Boards 1,220 mm wide are lowered onto a roller conveyor between two rows of upright guide pins. Design the wheel that turns on each pin.

The pins stand 655 mm either side of the lane's centre. Each is 11.9 mm in diameter and 28.3 mm long. It rises from a 25.4 mm shoulder, 3.4 mm above the tops of the rollers, and ends under the head of a screw, 14 mm in diameter, which keeps the wheel on.

Once down, a board should have 20 to 30 mm of play on each side. It may come down up to 30 mm off centre and must still find its way in. The wheel must not mark the board's edge. One wheel can be pushed with 500 N. There is fine sanding dust and nobody will oil it. We use 320 a year.

Acetal runs dry on a metal pin and is softer than steel against a board's edge. At 320 a year a mould isn't worth making, so the wheel is turned from rod and its 12 mm bore reamed.

The diameter follows from the lane. A centred board's edge is 45 mm from the pin's axis, so a 40 mm wheel leaves 25 mm of play.

The top 12 mm is a 45° cone. It narrows to 16 mm in diameter and so catches boards up to 25 + 12 = 37 mm off centre, which then slide down into the lane. The screw's 14 mm head stays inside the top face and doesn't catch the board.

The wheel is 28 mm high, which leaves 0.3 mm of end play. The 500 N push gives 500 / (11.9 x 28) = 1.5 MPa in the bore.

CAD program (FreeCAD, mm):

```python
"""Guide wheel."""

import FreeCAD as App
import Part
from FreeCAD import Vector

lead_in = 0.5
post_pin = 12
wheel_d = 40
wheel_h = 28
wheel_cone = 12


def turned(points):
    """Revolves (radius, z) points about z."""
    corners = [Vector(r, 0, z) for r, z in points]
    profile = Part.Face(Part.makePolygon(corners + corners[:1]))
    return profile.revolve(Vector(0, 0, 0), Vector(0, 0, 1), 360)


wheel_points = [(wheel_d / 2 - lead_in, 0), (wheel_d / 2, lead_in), (wheel_d / 2, wheel_h - wheel_cone), (wheel_d / 2 - wheel_cone, wheel_h)]


def make_guide_wheel():
    return turned([(post_pin / 2, 0), *wheel_points, (post_pin / 2, wheel_h)])


result = make_guide_wheel()
Part.show(result)
```
